- First segment of a robot's index finger, from knuckle to middle joint. Datum: knuckle axis x; y to the back, z to the tip.
- Knuckle: straddles a housing 11 mm wide, which reaches 7.4 mm from the axis toward the tip. A shaft 13.9 mm long drives it through six-sided keys at x = ±5.55 to ±6.95 mm, 4.52 mm across flats at +x and 3.32 mm at -x, pressed into seats of 4.5 and 3.3 mm. One flat of each stands 0.15 mm proud and faces 48° from the back toward the wrist. Screw heads of 5.4 mm close both ends.
- Hand shells leave 4.5 mm radius round this axis. At the back they form a hood, whose edge runs from y, z = 8.3, 3.1 to 13.1, 3.8 mm.
- Middle joint: parallel axis at z = 28.5 mm; pin 2.97 x 10.8 mm with 5.4 mm heads; fingertip hub 8.4 mm wide over its bush flanges. At the back the fingertip has a tongue 8.2 mm wide, with an arched end, that reaches down to z = 25 mm; it stops on this part when the knuckle opens to -1.8°.
- A strut up to 6.4 mm wide runs inside, from y, z = -5.2, -3 to 2.2, 24.2 mm.
- A spring leg presses on a surface at y = 6.2 mm, within 13 mm of the middle joint.
- The next finger is 17.4 mm away.
- Load: 75 N across at the middle joint. Travel 72°.
- 1,000 a year.

75 N at 28.5 mm is 2.1 N m, and it all enters through two short keys. With 5.65 mm of room to each side of the middle, the ears are left with seats 1.3 mm thick. The loaded halves of the flats then bear about 210 MPa on average. Cast aluminium would yield, so this is 42CrMo4, tempered and painted.

The form is a tapering tube with two ears at each end, curved outside and hollow inside. At 1,000 a year, investment casting makes it from one wax die. Only the pivots are machined: key seats broached, pin holes drilled and reamed, seats for the screw heads counterbored.

The side walls are about 1.5 mm thick. The knuckle ears stand 11.3 mm apart, with a 4.2 mm radius, which leaves 0.3 mm to the shells. The upper ears are 8.6 mm apart. On the palm side, a window 9.8 mm long at the knuckle lets the strut's foot swing out as the finger closes; another, 7.8 mm long, lies at the joint. The bore's back is flat near the joint for the spring.

The model, in CadQuery:

```python
"""Index segment."""

import math
import cadquery as cq

FIRST = 28.5  # knuckle to middle joint
FINGER_FULLNESS = 3.15
KNUCKLE_EAR_R, JOINT_EAR_R = 4.2, 4.1
KNUCKLE_GAP, JOINT_GAP = 11.3, 8.6  # between the ears of the first segment
SEGMENT_BORE, BORE_TAPER, BORE_RISE = (-4.4, 6.2), 0.7, 2.3  # y of its palm side and its back, and how much it widens toward the knuckle and its back rises
HOOD_EDGE = [(8.2, 3.5), (13, 4.2)]  # y, z of the first segment's edge over the knuckle
HOOD_R = 2.5
KNUCKLE_EDGE = (-5.7, 9.3)  # y, z where the knuckle window's rim ends, short of a feather edge
KNUCKLE_WINDOW, JOINT_WINDOW = 9.8, 7.8  # how far the windows reach from their axes
SPRING_REACH = 13  # from the middle joint, the bore's back is flat for the spring's leg
SEAM = 0.3
TONGUE_L, TONGUE_ARCH, TONGUE_R = 3.5, (0.9, 10), 0.8  # the tip's tongue in the back of the middle joint: the arch's rise and radius, and its corners
SHAFT_L = 13.9
KEY_FLATS = (4.5, 3.9, 3.3)
KEY_STEP = 0.15
PIN_D = 3
JOINT_PIN_L = 10.8
LEAD_IN = 0.3
HEAD_D = 5.4
WORM_TILT = 18  # degrees that the housing leans, and the key seats with it
SECTOR_TURN = -30  # a finger's key seats turn by this too: 48 degrees in all, from the back toward the wrist


def polar(r, degrees, about=(0, 0)):
    return about[0] + r * math.cos(math.radians(degrees)), about[1] + r * math.sin(math.radians(degrees))


def tangent(point, r, side, about=(0, 0)):
    """Where a line from point touches the circle of radius r; side 1 is anticlockwise from the point."""
    dx, dy = point[0] - about[0], point[1] - about[1]
    return polar(r, math.degrees(math.atan2(dy, dx) + side * math.acos(r / math.hypot(dx, dy))), about)


def across(width):
    """The workplane of a side profile (y, z) that is drawn out along X by width, about the middle."""
    return cq.Workplane("YZ", origin=(-width / 2, 0, 0))


def key_corners(flats):
    """A hexagon whose side on the first axis stands further out, so that it enters its seat one way only."""
    corners = [polar(flats / math.sqrt(3), 30 + 60 * k) for k in range(6)]
    slide = KEY_STEP / math.cos(math.radians(30))
    return [polar(slide, -30, corners[0]), *corners[1:5], polar(slide, 30, corners[5])]


def head_recesses(length, at=(0, 0), d=HEAD_D):
    """Seats at both ends of a cross hole, for screw heads or the flanges of bushes."""
    right = cq.Workplane("YZ", origin=(length / 2, *at)).circle((d + 0.2) / 2).extrude(9)
    left = cq.Workplane("YZ", origin=(-length / 2, *at)).circle((d + 0.2) / 2).extrude(-9)
    return right.union(left)


def between(rows, stations, s):
    """The row at s, on curves that pass through the given rows and never overshoot them."""
    k = max(0, min(sum(t <= s for t in stations) - 1, len(rows) - 2))
    rate = lambda i: [(v - u) / (stations[i + 1] - stations[i]) for u, v in zip(rows[i], rows[i + 1])]
    slope = lambda i: rate(min(i, len(rows) - 2)) if i in (0, len(rows) - 1) else [2 * p * q / (p + q) if p * q > 0 else 0 for p, q in zip(rate(i - 1), rate(i))]
    h = stations[k + 1] - stations[k]
    t = (s - stations[k]) / h
    return [(1 + 2 * t) * (1 - t) ** 2 * a + t * (1 - t) ** 2 * h * p + t * t * (3 - 2 * t) * b + t * t * (t - 1) * h * q for a, b, p, q in zip(rows[k], rows[k + 1], slope(k), slope(k + 1))]


def evenly(rows, count):
    """Rows at even steps along the skin: a loft through uneven sections bulges."""
    stations = [0]
    for a, b in zip(rows, rows[1:]):
        stations.append(stations[-1] + math.hypot(b[0] - a[0], max(abs(v - u) for u, v in zip(a[1:], b[1:]))))
    return [between(rows, stations, stations[-1] * i / (count - 1)) for i in range(count)]


def oval(a, b, fullness, y, z):
    """A closed section, a by b from its middle, in a left and a right half."""
    halves = []
    for side in (1, -1):
        turns = [math.pi * k / 12 for k in range(13)]
        reach = [(abs(math.sin(t)) ** fullness + abs(math.cos(t)) ** fullness) ** (-1 / fullness) for t in turns]
        points = [cq.Vector(side * a * r * math.sin(t), y - b * r * math.cos(t), z) for t, r in zip(turns, reach)]
        speed = side * a * math.pi / 12
        halves.append(cq.Edge.makeSpline(points, tangents=[cq.Vector(speed, 0, 0), cq.Vector(-speed, 0, 0)], parameters=list(range(13)), scale=False))
    return cq.Wire.assembleEdges(halves)


def limb(rows, fullness, count=12):
    """A smooth solid along Z through rows (z, half width, palm side, back)."""
    sections = [oval(w, (y1 - y0) / 2, fullness, (y0 + y1) / 2, z) for z, w, y0, y1 in evenly(rows, count)]
    return cq.Workplane(obj=cq.Solid.makeLoft(sections))


def bore_section(w, y0, y1, z):
    return cq.Sketch().rect(2 * w, y1 - y0).vertices().fillet(3.2).moved(cq.Location((0, (y0 + y1) / 2, z)))


n = FIRST
g, j, (palm, back) = KNUCKLE_GAP / 2, JOINT_GAP / 2, SEGMENT_BORE
segment_rows = [(-6, 7.6, -6.7, 11.1), (4, 7.4, -6.4, 10.4), (n / 2 + 2, 6.7, -5.9, 8.5), (n, 5.9, -5.4, 7), (n + 6, 5.7, -5.3, 6.4)]

# side profile, with the ears round the two axes
front, shoulder, heel = KNUCKLE_EDGE, (8, n - 1.2), (-4.5, n - 6)
side = (
    across(20)
    .moveTo(-12, 10)
    .lineTo(*front)
    .lineTo(*tangent(front, KNUCKLE_EAR_R, 1))
    .threePointArc((0, -KNUCKLE_EAR_R), tangent(HOOD_EDGE[0], KNUCKLE_EAR_R, -1))
    .lineTo(*HOOD_EDGE[0])
    .lineTo(*HOOD_EDGE[1])
    .lineTo(13, n - 1.2)
    .lineTo(*shoulder)
    .lineTo(*tangent(shoulder, JOINT_EAR_R, 1, (0, n)))
    .threePointArc((0, n + JOINT_EAR_R), tangent(heel, JOINT_EAR_R, -1, (0, n)))
    .lineTo(*heel)
    .lineTo(-12, n - 6)
    .close()
    .extrude(20)
    .edges(cq.selectors.NearestToPointSelector((0, *HOOD_EDGE[0])))
    .fillet(HOOD_R)
)

# the room of each end's slide
knuckle_room = (
    across(KNUCKLE_GAP)
    .polyline([(-12, -8), (12, -8), (12, 2), (5, 4), (-4, 6), (-12, 6)])
    .close()
    .extrude(KNUCKLE_GAP)
    .union(across(KNUCKLE_GAP).circle(8.1).extrude(KNUCKLE_GAP))
)
bore = (
    cq.Workplane("XY")
    .placeSketch(
        bore_section(g - 0.05, palm - BORE_TAPER, back + BORE_RISE, 2),
        bore_section(g - BORE_TAPER + 0.2, palm - 0.2, back, n - SPRING_REACH),
        bore_section(g - BORE_TAPER, palm, back, n - JOINT_WINDOW),
    )
    .loft(ruled=True)
)
neck = (
    cq.Workplane("XY", origin=(0, palm, n - JOINT_WINDOW))
    .box(JOINT_GAP, back - palm, JOINT_WINDOW + 8, centered=(True, False, False))
    .edges("|Z and <Y")
    .fillet(2.9)
    .edges("|Z and >Y")
    .fillet(2.2)
)
joint_room = (
    across(JOINT_GAP)
    .polyline([(-12, n - 4), (0, n - 4), (0, n + 8), (-12, n + 8)])
    .close()
    .extrude(JOINT_GAP)
    .union(across(JOINT_GAP).center(0, n).circle(7.15).extrude(JOINT_GAP))
)
strut_room = across(6).polyline([(-5.6, 5), (0, 5), (0, 12.5), (palm, 12.5)]).close().extrude(6)

# the arched end of a tip's tongue, with its round corners, and all above it
z = n - TONGUE_L - SEAM
notch = (
    cq.Workplane("XZ")
    .polyline([(-j, z + 12), (-j, z), (0, z + TONGUE_ARCH[0]), (j, z), (j, z + 12)])
    .close()
    .extrude(-12)
    .edges("|Y and <Z")
    .fillet(TONGUE_R)
    .edges(cq.selectors.NearestToPointSelector((0, 6, z + TONGUE_ARCH[0])))
    .fillet(TONGUE_ARCH[1])
)

# the two windows
knuckle_window = (
    cq.Workplane("XY", origin=(0, -12, 0))
    .box(KNUCKLE_GAP, 10, KNUCKLE_WINDOW, centered=(True, False, False))
    .edges("|Y and >Z")
    .fillet(3.8)
)
joint_window = (
    cq.Workplane("XY", origin=(0, -12, n - JOINT_WINDOW))
    .box(JOINT_GAP, 10, JOINT_WINDOW, centered=(True, False, False))
    .edges("|Y and <Z")
    .fillet(2.4)
)

segment_casting = limb(segment_rows, FINGER_FULLNESS).intersect(side)
for room in (knuckle_room, bore, neck, joint_room, notch, strut_room, knuckle_window, joint_window):
    segment_casting = segment_casting.cut(room)

# what a wheel shaft and its two screws take from a fork
mouth = cq.Solid.makeCone(
    KEY_FLATS[0] / 2 + LEAD_IN, KEY_FLATS[0] / 2 - LEAD_IN, 2 * LEAD_IN,
    cq.Vector(SHAFT_L / 2, 0, 0), cq.Vector(-1, 0, 0),
)
ear_seats = [
    cq.Workplane("YZ", origin=(4, 0, 0)).polyline(key_corners(KEY_FLATS[0])).close().extrude(5),
    cq.Workplane("YZ", origin=(-9, 0, 0)).polyline(key_corners(KEY_FLATS[2])).close().extrude(5),
    cq.Workplane(obj=mouth),
    head_recesses(SHAFT_L),
]

# First finger segment: a tapering tube with two ears and a window at each end. It is tempered steel, since the keys in its thin ears carry the hook load.
segment = segment_casting
for seat in ear_seats:
    segment = segment.cut(seat.rotate((0, 0, 0), (1, 0, 0), SECTOR_TURN - WORM_TILT))
segment = segment.cut(across(40).center(0, n).circle(PIN_D / 2).extrude(40)).cut(head_recesses(JOINT_PIN_L, (0, n)))

result = segment
```
